In a robot's large joint, the front bearing of the hollow motor shaft needs a carrier that keeps it in line with the gear and keeps gear grease away from the motor; 3,000 are needed a year. Measured from the joint's output face, the carrier is clamped in a 142 mm bore between the gear's brim at 50.5 mm and a housing shoulder at 55.5 mm, by twelve M5 screws on a 132 mm circle that pass through it. The sealed 37 x 7 mm bearing ends level with the shoulder and is pushed toward the motor by a wave washer, 2 mm high with 60 N; motor windings begin at 56.5 mm, the gear's cup leaves 81 mm of bore in front, and its wave generator ends at 28 mm.

The 5 mm between brim and shoulder fixes the disc's thickness, but bearing and washer together need 9 mm. The extra depth goes forward into the gear's empty cup, as a 42 mm hub that ends at 45 mm. Nothing stands out toward the windings, which are only 1 mm away.

A lip 1.5 mm thick at the front of the seat reaches 3 mm inward and takes the washer's 60 N. The hub's wall round the bearing is 2.5 mm.

What matters is that the 37 mm seat runs true to the 142 mm rim, because the rim centres the plate in the gear's own bore. I turn both in one chucking from 6061, then drill the twelve 5.5 mm holes. The closed disc and the sealed bearing keep the grease on the gear's side.

The model, in build123d:

```python
"""Large bearing plate."""

import math
from dataclasses import dataclass
from build123d import *

LEAD_IN = 0.5
TIGHT = 0.0052
PITCH = {3: 0.5, 4: 0.7, 5: 0.8, 6: 1.0, 8: 1.25}
CLEARANCE = {3: 3.4, 4: 4.5, 5: 5.5, 6: 6.6, 8: 8.5}
HEX_HEAD = {4: (7, 2.8, 8, 0.5), 6: (10, 4, 11, 1)}  # flats, height, washer, its thickness
RIM_SLOPE, RIM_OVER_PORT = 20, 2.5
PILOT_LENGTH = 4.5
ODD_BOLT = 5  # degrees by which one bolt of each connection stands off its pitch, so that it closes one way round only
SPOT_DEPTH = 0.8
BEARING_WIDTH = 7
PRELOAD_GAP = 2
BEARING_LIP = 3
SHAFT_SEAL = 4
SLIDE_PLAY = 0.15
SHORT_LEDGE, LEDGE_WIDTH = (265, 285), 8  # two cast arcs carry the cooling plate
PLATE = 3
SPACER = 4
PIN_LENGTH = 9.3
STAR = 2
STAR_SPRING = 2
THRUST_LENGTH = 2.8
CLUTCH_PLATE = 1.2
LINING = 0.5
HUB_FLANGE = 1.2
HUB_TRAVEL = 0.8
DISC_HUB = 2
READER_GAP = 1.3
STEADY_WIDTH, MAGNET_RING_LENGTH, MAGNET_COLLAR = 4, 8.2, 5


@dataclass(frozen=True)
class Kit:
    """Shaft bearings, brake, encoders and board."""

    name: str
    journal: float  # diameter at the shaft bearings
    bearing: int
    bearing_d: float
    shaft_bore: float
    clutch_r: float
    clutch_width: float  # of its wave spring
    tube_d: float  # the wire tube, at its steady bearing
    tube_bore: float
    steady: int
    steady_d: float
    post_r: float
    pin_r: float
    disc_r: float
    board_r: float
    board_flat: float  # the wires pass this side
    long_ledge: tuple  # from angle to angle, under the transistors
    tube_plugs: tuple  # places of the board's connectors: supply and bus
    port_plugs: tuple
    motor_plug: tuple
    brake_plug: tuple
    motor_leads: int
    tube_ways: int  # contacts of the supply plug at the wire tube; the one at the port has eight

    tail = property(lambda k: k.journal - 1)  # diameter of both shaft ends
    seat = property(lambda k: k.journal + 3.5)  # diameter under the rotor
    flat = property(lambda k: k.tail / 2 - 0.6)  # drives the wave generator
    nose = property(lambda k: k.tail - 2)  # diameter under the shaft seal and the code disc, and across the keyway's floor
    seal_d = property(lambda k: k.nose + 6)
    hub_thread = property(lambda k: k.tail)
    spanner_r = property(lambda k: k.tail / 2 + 2)
    star_r = property(lambda k: k.pin_r - 2.3)
    ledge_r = property(lambda k: k.pin_r - 1 + LEDGE_WIDTH / 2)
    ledges = property(lambda k: (k.long_ledge, SHORT_LEDGE))
    plate_screws = property(lambda k: (*k.long_ledge, SHORT_LEDGE[1]))
    reader_r = property(lambda k: k.disc_r - 3)
    magnet_r = property(lambda k: k.tube_d / 2 + 7.5)
    sensor_r = property(lambda k: k.magnet_r - 1.5)
    pad_y = property(lambda k: k.board_r - 12.5)


LARGE_KIT = Kit("Large", journal=25, bearing=6805, bearing_d=37, shaft_bore=20, tube_d=17, tube_bore=14, steady=6703, steady_d=23,
                clutch_r=26, clutch_width=4.5, post_r=39, pin_r=36, disc_r=26, board_r=44.5, board_flat=38, long_ledge=(75, 128),
                tube_plugs=((2, -25), (13.5, -24)), port_plugs=((25, -9), (27, -20)), motor_plug=(27, 11), brake_plug=(-35, -11), motor_leads=6, tube_ways=8)


@dataclass(frozen=True)
class Size:
    """One size of joint. z runs from the output face toward the cap, x toward the side port."""

    name: str
    kit: Kit
    r: float
    out: float  # output face to the port's axis
    port: float  # joint axis to the port's face
    length: float  # over the cap, on the axis
    crown: float  # degrees by which the cap's top falls away from the port
    crotch: float  # blend radius on the output side
    bright: float  # the output flange's rim
    mouth: float  # where the housing begins
    cap_screw_r: float
    cap_posts: tuple  # angle, length
    # Keyhole connection
    web: float
    bolt: int
    bolt_length: int
    bolt_r: float
    bolt_pitch: int  # degrees
    twist: int
    align: int  # direction of the alignment screw
    pilot_r: float
    port_wall: float
    mouth_r: float
    # Gear and main bearing
    gear: int
    gear_r: float
    spline_r: float
    flex_r: float
    screw: int
    gear_screw_r: float
    gear_screw_length: int
    spline_screw_r: float
    spline_screw_length: int
    hub: float  # z where the flange meets the circular spline
    race: float  # z where that meets the main bearing
    brim: float  # z where that meets the flexspline's brim
    plate: float  # z where that meets the bearing plate
    step: float  # z where that meets the housing
    # Motor
    stator_r: float
    rotor_r: float
    stack: float
    winding: float

    keyhole = property(lambda s: HEX_HEAD[s.bolt][0] * 1.25 + 0.25)
    bolt_angles = property(lambda s: [a + ODD_BOLT * (a == 360 - 2 * s.bolt_pitch) for a in range(0, 360, s.bolt_pitch) if a % 180])
    spline_angles = property(lambda s: evenly(SPLINE_SCREWS, s.align + 180 / SPLINE_SCREWS))
    bolt_thread = property(lambda s: s.port_wall + 2.5 * PITCH[s.bolt])
    gear_thread = property(lambda s: s.race + s.gear_screw_length - s.step + 2)
    ring_end = property(lambda s: s.step + s.gear_thread + s.screw + 2)
    stack_start = property(lambda s: s.step + 1 + s.winding)
    stack_end = property(lambda s: s.stack_start + s.stack)
    rear = property(lambda s: s.stack_end + s.winding + 1.5)  # inner face of the rear wall
    deck = property(lambda s: s.rear + 10)
    pin_floor = property(lambda s: s.deck + SPOT_DEPTH - PIN_LENGTH)
    pack_z = property(lambda s: s.rear + BEARING_WIDTH + THRUST_LENGTH)  # the clutch's first plate
    star_z = property(lambda s: s.pack_z + CLUTCH_PLATE + LINING)
    spring_z = property(lambda s: s.star_z + STAR + LINING + CLUTCH_PLATE)
    clutch_z = property(lambda s: s.spring_z + STAR_SPRING)  # where the hub bears on the wave spring
    disc_z = property(lambda s: s.clutch_z + HUB_FLANGE + HUB_TRAVEL)  # the shaft's shoulder under the code disc
    shaft_end = property(lambda s: s.disc_z + DISC_HUB)  # level with the code track
    cooler_z = property(lambda s: s.shaft_end + READER_GAP)  # level with the reader's face
    board_z = property(lambda s: s.cooler_z + PLATE + SPACER)
    tube_end = property(lambda s: s.cooler_z + STEADY_WIDTH + MAGNET_RING_LENGTH + MAGNET_COLLAR)
    cam_z = property(lambda s: s.hub + 3)
    flange_top = property(lambda s: s.hub + 1.5)
    seal_z = property(lambda s: s.flange_top - SHAFT_SEAL)
    slide_r = property(lambda s: s.mouth_r - SLIDE_PLAY)
    pilot_depth = property(lambda s: PILOT_LENGTH + s.screw + 0.5)  # takes the heads of the spline's screws
    rim_z = property(lambda s: s.out + s.r + RIM_OVER_PORT - s.r * math.tan(math.radians(RIM_SLOPE)))  # on the axis
    band = property(lambda s: s.web + s.bolt * 0.75 + 2.5)  # width of the rubber band on a tube's end


LARGE = Size("Large", LARGE_KIT, r=75, out=93, port=83, length=179, crown=5, crotch=4, bright=3, mouth=9,
             cap_screw_r=63, cap_posts=((35, 20), (90, 35), (145, 50), (215, 50), (270, 35), (325, 20)),
             web=4.5, bolt=6, bolt_length=16, bolt_r=63, bolt_pitch=30, twist=10, align=105, pilot_r=56, port_wall=10, mouth_r=71.5,
             gear=32, gear_r=71, spline_r=55, flex_r=41, screw=5, gear_screw_r=66, gear_screw_length=35, spline_screw_r=50, spline_screw_length=40,
             hub=10, race=28, brim=47, plate=50.5, step=55.5, stator_r=55, rotor_r=34, stack=25, winding=7)
GEAR_SCREWS, SPLINE_SCREWS = 12, 16  # the gear's own bolt circles
HANGING = (Align.CENTER, Align.CENTER, Align.MAX)


def polar(r, angle, z=0):
    return (r * math.cos(math.radians(angle)), r * math.sin(math.radians(angle)), z)


def around(r, angles, z=0):
    return [Location(polar(r, a, z), (0, 0, a)) for a in angles]


def evenly(count, start=0):
    return [start + 360 * k / count for k in range(count)]


def section(profile):
    """A half section, from (radius, z) corners."""
    with BuildSketch(Plane.XZ) as sketch:
        Polygon(*profile, align=None)
    return sketch.sketch


def drill(places, d, depth):
    """Holes that run along -z of each place."""
    with Locations(*places):
        Cylinder(d / 2, depth, align=HANGING, mode=Mode.SUBTRACT)


def bearing_plate_outside(s):
    hub, front, r = s.kit.bearing_d / 2 + 2.5, s.step - BEARING_WIDTH - PRELOAD_GAP - 1.5, s.gear_r
    return [(hub - LEAD_IN, front), (hub, front + LEAD_IN), (hub, s.plate), (r, s.plate), (r, s.step - LEAD_IN), (r - LEAD_IN, s.step)]


def bearing_plate_bore(s):
    seat, floor = s.kit.bearing_d / 2 + TIGHT, s.step - BEARING_WIDTH - PRELOAD_GAP
    return [(seat + LEAD_IN, s.step), (seat, s.step - LEAD_IN), (seat, floor), (seat - BEARING_LIP, floor), (seat - BEARING_LIP, floor - 1.5)]


s = LARGE

with BuildPart() as part:
    revolve(section(bearing_plate_outside(s) + bearing_plate_bore(s)), Axis.Z)
    drill(around(s.gear_screw_r, evenly(GEAR_SCREWS, 15), s.step), CLEARANCE[s.screw], s.step - s.plate)

result = part.part
```
